Where a robot's cable bundle enters the upper arm, it must be held so that its loop doesn't pull on the opening. The bundle is 20 mm thick and sits in a bought clip with one M6 screw.

The bracket stands on a flat steel cover with two M6 threads, 28 mm apart. Take the midpoint between them as datum. The clip's screw runs parallel to the cover, square to the line through the threads. Its hole lies 36 mm above the cover and 21 mm to one side, and the clip seats 28 mm from that line, facing away from it. The M6 thread for it is a press nut that needs an 8.75 mm hole.

Allow for a 50 N tug in any direction, oil mist, and 200 a year.

Two flat seats at right angles make an angle bracket: one blank, one bend. I cut it by laser from 3 mm DC01, which bends easily, and fold it at 3 mm inside radius.

The foot is 42 mm long, which puts the two 6.6 mm holes 28 mm from the clip's face and leaves 14 mm beyond them. The upright is 48 mm high, 12 above the clip's hole. Width is 70 mm, because that hole sits 21 mm off centre and should keep 14 mm to the edge.

A 50 N tug at 36 mm bends the fold by 50 × 36 / (70 × 3² / 6) = 17 MPa, so it won't give. The press nut goes in from the foot's side, and the clip can then be screwed on from the front alone.

Free corners are rounded to 8 mm, to spare cables and hands. Zinc plating covers the cut edges.

CAD program (OpenSCAD, mm):

```openscad
// Cable bracket.
//
// The origin lies on the cover, in the plane of the clip's face; z points away from the cover.
// The brief's datum, midway between the two threads, is at (28, 0, 0).

$fn = 96;
eps = 0.01;

CLEAR_6 = 6.6;

BRACKET_T = 3;
BRACKET_FOOT = 42;
BRACKET_W = 70;
SHORT_REACH = 36;
BRACKET_SPOTS = [[28, -14], [28, 14]];

CLINCH_HOLE = 8.75;
BRACKET_CLIP_Y = -21;

reach = SHORT_REACH;
foot = BRACKET_FOOT;
width = BRACKET_W;
screws = BRACKET_SPOTS;
clip_y = BRACKET_CLIP_Y;

height = reach + 12;
corner_r = 8;

// A rectangle from the origin, rounded only at the origin.
module bend(size, radius) {
    hull() {
        translate([radius, radius]) circle(radius);
        polygon([[size.x, 0], size, [0, size.y]]);
    }
}

// The section of a bent sheet, with the given radius inside the bend.
module folded(size, thickness, radius) {
    difference() {
        bend(size, radius + thickness);
        translate([thickness, thickness])
            bend([size.x - thickness + eps, size.y - thickness + eps], radius);
    }
}

// Cutter that rounds a corner at the origin, with the material towards -x and -y.
module corner_cut(radius) {
    translate([0, 0, -eps])
        linear_extrude(BRACKET_T + 2 * eps)
            translate([-radius, -radius])
                difference() {
                    square(radius + eps);
                    circle(radius);
                }
}

module bracket() {
    difference() {
        rotate([90, 0, 0])
            linear_extrude(width, center = true)
                folded([foot, height], BRACKET_T, BRACKET_T);

        for (at = screws)
            translate([at.x, at.y, -eps])
                cylinder(d = CLEAR_6, h = BRACKET_T + 2 * eps);

        for (side = [0, 1])
            mirror([0, side, 0]) {
                translate([0, width / 2, height])
                    rotate([90, 0, 90])
                        corner_cut(corner_r);
                translate([foot, width / 2, 0])
                    corner_cut(corner_r);
            }

        translate([-eps, clip_y, reach])
            rotate([90, 0, 90])
                cylinder(d = CLINCH_HOLE, h = BRACKET_T + 2 * eps);
    }
}

bracket();
```
